- One of four rods that hold a clear guard in front of a robot's moving arm.
- Datum: the rod's axis at the beam's front face.
- Beam: a hollow box. Its front wall is 4 mm thick and has an opening 8.05 mm wide and 10.3 mm high. The inner face of its rear wall is 34 mm behind the datum and has a 6.6 mm hole on the same axis. A thin cover in front has an 11 mm hole.
- Guard: a flat upright sheet with a 7 mm hole, 161 mm above the datum. The washer behind it lies 624 mm ahead of the datum.
- The rod must not turn in the beam.
- Load: someone leans down on one end of the guard with 100 N, shared by two rods. It must spring back.
- Indoor, damp. 160 a year.

Leaning on the guard puts 50 N on a lever of 624 mm, about 31 N m where the rod leaves the beam. In a 10 mm rod that is some 330 MPa. Mild steel would stay bent, so I use 42CrMo4, hardened and tempered after all shaping, then powder-coated. The flats, the end face in the beam and both threads are masked: a coat of 0.06 to 0.1 mm a side would make the flats 8.12 to 8.2 mm thick, and they would not enter the 8.05 mm opening. The bare steel is waxed against the damp, except the thread at the beam end: its screw is set with thread lock, which doesn't hold on wax.

The rod leaves the beam level for about 140 mm, climbs, and ends level again. Both ends therefore meet their walls squarely, and one bend radius of 20 mm serves both corners.

Two flats, 8 mm apart, run along the part inside the beam. They fit the narrow opening and stop the rod from turning, while its full 10 mm height stays in the direction of bending. The end seats on the rear wall. Each end has an M6 thread, 16 mm deep; the drilled hole at the beam end stops well behind the front wall, where the bending is greatest.

CAD program (FreeCAD, mm):

```python
"""Guard rod. The origin is on its axis at the front of the thin cover, 1.5 ahead of the brief's datum."""

import math

import FreeCAD as App
import Part
from FreeCAD import Vector

FRONT = Vector(0, -1, 0)
BACK = Vector(0, 1, 0)
SHEET_T = 1.5
DECK_D = 736
COLUMN_D = 97
BEAM_Y = DECK_D / 2 - COLUMN_D  # the front of the beam's thin cover
CORE_BOX = 40
CORE_REAR_WALL = 6
CORE_Y = BEAM_Y + SHEET_T
CORE_BACK = CORE_Y + CORE_BOX
GUARD_Y = -353
ROD_D = 10
ROD_RISE = 161
ROD_STRAIGHT = 144
ROD_BEND_R = 20
ROD_THREAD, WASHER_T = 14, 1.6
ROD_FLATS = 8
ROD_FLATS_L = CORE_BOX - CORE_REAR_WALL + 0.5

PITCH = {3: 0.5, 4: 0.7, 5: 0.8, 6: 1, 8: 1.25, 10: 1.5}


def threaded(size, length, point, way):
    """The tapping drill and the thread, from point along way."""
    return [
        Part.makeCylinder((size - PITCH[size]) / 2, length + 4 * PITCH[size], point, way),
        Part.makeCylinder(size / 2, length + 2 * PITCH[size], point, way),
    ]


def rounded_path(points, radius):
    """A wire through the points, with its corners rounded."""
    edges = []
    start = points[0]
    for before, corner, after in zip(points, points[1:], points[2:]):
        u = (before - corner).normalize()
        v = (after - corner).normalize()
        half = u.getAngle(v) / 2
        setback = radius / math.tan(half)
        arc_start = corner + u * setback
        arc_middle = corner + (u + v).normalize() * (radius / math.sin(half) - radius)
        arc_end = corner + v * setback
        edges.append(Part.makeLine(start, arc_start))
        edges.append(Part.Arc(arc_start, arc_middle, arc_end).toShape())
        start = arc_end
    edges.append(Part.makeLine(start, points[-1]))
    return Part.Wire(edges)


ROD_PATH = [
    Vector(0, CORE_BACK - CORE_REAR_WALL - BEAM_Y, 0),
    Vector(0, -ROD_STRAIGHT, 0),
    Vector(0, GUARD_Y - BEAM_Y + ROD_STRAIGHT, ROD_RISE),
    Vector(0, GUARD_Y - BEAM_Y + WASHER_T, ROD_RISE),
]

profile = Part.Wire([Part.makeCircle(ROD_D / 2, ROD_PATH[0], FRONT)])
rod = rounded_path(ROD_PATH, ROD_BEND_R).makePipeShell([profile], True, False)

cuts = []
for x in (-ROD_FLATS / 2 - ROD_D, ROD_FLATS / 2):
    corner = ROD_PATH[0] + Vector(x, -ROD_FLATS_L, -ROD_D / 2)
    cuts.append(Part.makeBox(ROD_D, ROD_FLATS_L, ROD_D, corner))
cuts += threaded(6, ROD_THREAD, ROD_PATH[0], FRONT)
cuts += threaded(6, ROD_THREAD, ROD_PATH[-1], BACK)

result = rod.cut(cuts).removeSplitter()
Part.show(result)
```
